The scanning sensor of an indoor robot cart sits in a slot 43 mm high across the nose and needs at least 260° of clear view. This piece is the slot's back wall, and it joins the slot's floor and roof sheets. Take the front faces of two frame posts as the datum: the posts are 20 mm wide, 100 mm either side of the middle, and the sensor's axis is 108 mm ahead of them. An M5 screw enters each post 21 mm above the slot's floor and holds the rear of the nose. Toward the sides the slot may run back to 192 mm behind the datum, where it meets side panels whose insides are 597.6 mm apart. Wheel covers begin 183 mm behind the datum, from 140 to 283.5 mm off the middle. The wall carries no payload. Build rate: 200 a year.

A straight wall at the posts would cut the view to about 220°, so the wall has to fall back on both sides. I fold it from one strip of 1.2 mm DC01, 43 mm high, with a flat middle against the posts and two wings.

The folds lie 116 mm off the middle, just outside the posts. Seen from the sensor, 108 mm ahead, they stand about 132° from straight forward. The wings run on to 192 mm behind the posts and 297 mm off the middle, which is 135°, so they stay out of sight behind the folds. That leaves about 265° open. The wings also pass in front of the wheel covers.

Two 6.6 mm holes take the M5 screws; the extra room allows for the welded nose and frame being slightly off. The wall's edges are welded to floor and roof.

The model, in build123d:

```python
"""Slot wall. x points forward, y to the left, z up. The front faces of the posts lie at x = 260, the cart's middle at y = 0 and the slot's floor at z = 0."""

from build123d import *

WIDTH = 600
SIDE_Y = WIDTH / 2
SKIN, SKIN_R = 1.2, 1.2  # skirts and slot liner: sheet, inside bend radius
WIDE = {3: 4, 4: 5, 5: 6.6, 6: 7}  # holes that meet a welded or folded piece
TUBE = 20
SILL_Y = 100
NOSE_POST_X = 250
SLOT_LOW = 39
SLOT_HIGH = 82
SLOT_X = 68
LINER_GAP = 0.5
WALL_X, WALL_Y = NOSE_POST_X + TUBE / 2, 116  # back wall of the lidar slot
WALL_SCREW_H = 60
CUT = Mode.SUBTRACT


def bent(line, t=SKIN, r=SKIN_R):
    """Section of a bent sheet: t thick to the left of the line, with the inside radius r."""
    points = [Vector(p) for p in line]
    ways = [(b - a).normalized() for a, b in zip(points, points[1:])]
    lefts = [Vector(-w.Y, w.X) for w in ways]
    others = [p + (m + n) * t / (1 + m.dot(n)) for p, m, n in zip(points, [lefts[0], *lefts], [*lefts, lefts[-1]])]
    with BuildSketch() as section:
        Polygon(*points, *reversed(others), align=None)
        for p, q, a, b in zip(points[1:], others[1:], ways, ways[1:]):
            left = a.cross(b).Z > 0
            fillet(section.vertices().sort_by_distance(p)[0], r + t * left)
            fillet(section.vertices().sort_by_distance(q)[0], r + t * (not left))
    return section.sketch


LINER_Y = SIDE_Y - SKIN - LINER_GAP

with BuildPart() as part:
    tip = LINER_Y - SKIN
    extrude(bent([(SLOT_X, tip), (WALL_X, WALL_Y), (WALL_X, -WALL_Y), (SLOT_X, -tip)]), SLOT_HIGH - SLOT_LOW, dir=(0, 0, 1))
    with Locations(*[(WALL_X, s * SILL_Y, WALL_SCREW_H - SLOT_LOW) for s in (1, -1)]):
        Cylinder(WIDE[5] / 2, 4 * SKIN, rotation=(0, 90, 0), mode=CUT)

result = part.part
```
